A pellet feeder hangs on one of the printer's corner posts, in a case 172 mm from front to rear, open below for the air hose. We need the case's front wall. Measure outward from the post's face and upward from the case's lower edge. The wall runs from the post to a removable cover, whose inner face is 300 mm out. Post and cover each have 5.5 mm holes 18 mm behind the case's front, at 60 and 414 mm up. Their M5 screws are driven from inside the post and from outside the cover. A 4 mm top plate, with its upper face at 474 mm, rests on this wall and the rear one and is welded to both. It carries a full hopper, 25 kg in all, centred 235 mm out. Warm air from a 5 W valve, or leaks at 6 bar, must get out through this wall. Plan for 120 a year in an ordinary workshop.

The wall carries half the hopper and lets the case breathe. It is laser cut from 2 mm DC01, folded, welded to the top plate and only then powder coated.

It is 300 mm wide and 470 mm high, so the top plate rests directly on its upper edge. Both sides are folded back by 30 mm, one flange against the post and one behind the cover. Each flange has two 6.4 mm holes for pressed-in M5 nuts, because 2 mm sheet would hold only two or three turns of thread and behind the fitted cover a loose nut could only be held by reaching up from below.

Half the load is 25 x 9.81 / 2 = 123 N. At 235 mm from the post, with the screws 354 mm apart, it pulls on the upper nut with 123 x 235 / 354 = 82 N.

Air leaves by 55 upright slots, 6 x 56 mm, in five rows of eleven. Together they open about 180 cm².

The part in CadQuery (millimetres):

```python
"""Feeder front."""

import cadquery as cq

CLINCH_HOLE = 6.4
POST_T = 2
POST_RETURN = 30
FEEDER_W, FEEDER_D, FEEDER_Z, FEEDER_TOP = 302, 172, 250, 724
FEEDER_H, FEEDER_TOP_T = FEEDER_TOP - FEEDER_Z, 4
FEEDER_SCREWS = [(-(FEEDER_D / 2 - 18), z) for z in (60, FEEDER_H - 60)]
FEEDER_SLOT, FEEDER_SLOT_PITCH, FEEDER_SLOT_GRID, FEEDER_SLOT_Z = (56, 6), (20, 70), (11, 5), 518


def feeder_wall():
    """Front of the feeder's case, with flanges toward the post (x = 0) and toward the cover.

    Outward from the post is -x, y = 0 is midway between the case's front and rear, and z = 0 is its lower edge.
    """
    far, face = POST_T - FEEDER_W, -FEEDER_D / 2
    width, height = FEEDER_W - POST_T, FEEDER_H - FEEDER_TOP_T
    inside = (
        cq.Workplane("XY", origin=(far + POST_T, face + POST_T, 0))
        .box(width - 2 * POST_T, POST_RETURN - POST_T, height, centered=False)
        .edges("|Z and <Y")
        .fillet(POST_T)
    )
    return (
        cq.Workplane("XY", origin=(far, face, 0))
        .box(width, POST_RETURN, height, centered=False)
        .edges("|Z and <Y")
        .fillet(2 * POST_T)
        .cut(inside)
        .copyWorkplane(cq.Workplane("YZ"))
        .pushPoints(FEEDER_SCREWS)
        .circle(CLINCH_HOLE / 2)
        .cutBlind(-FEEDER_W)
    )


result = (
    feeder_wall()
    .copyWorkplane(cq.Workplane("XZ", origin=(-FEEDER_W / 2, -FEEDER_D / 2, FEEDER_SLOT_Z - FEEDER_Z)))
    .rarray(*FEEDER_SLOT_PITCH, *FEEDER_SLOT_GRID)
    .slot2D(*FEEDER_SLOT, angle=90)
    .cutBlind(-POST_T)
)
```
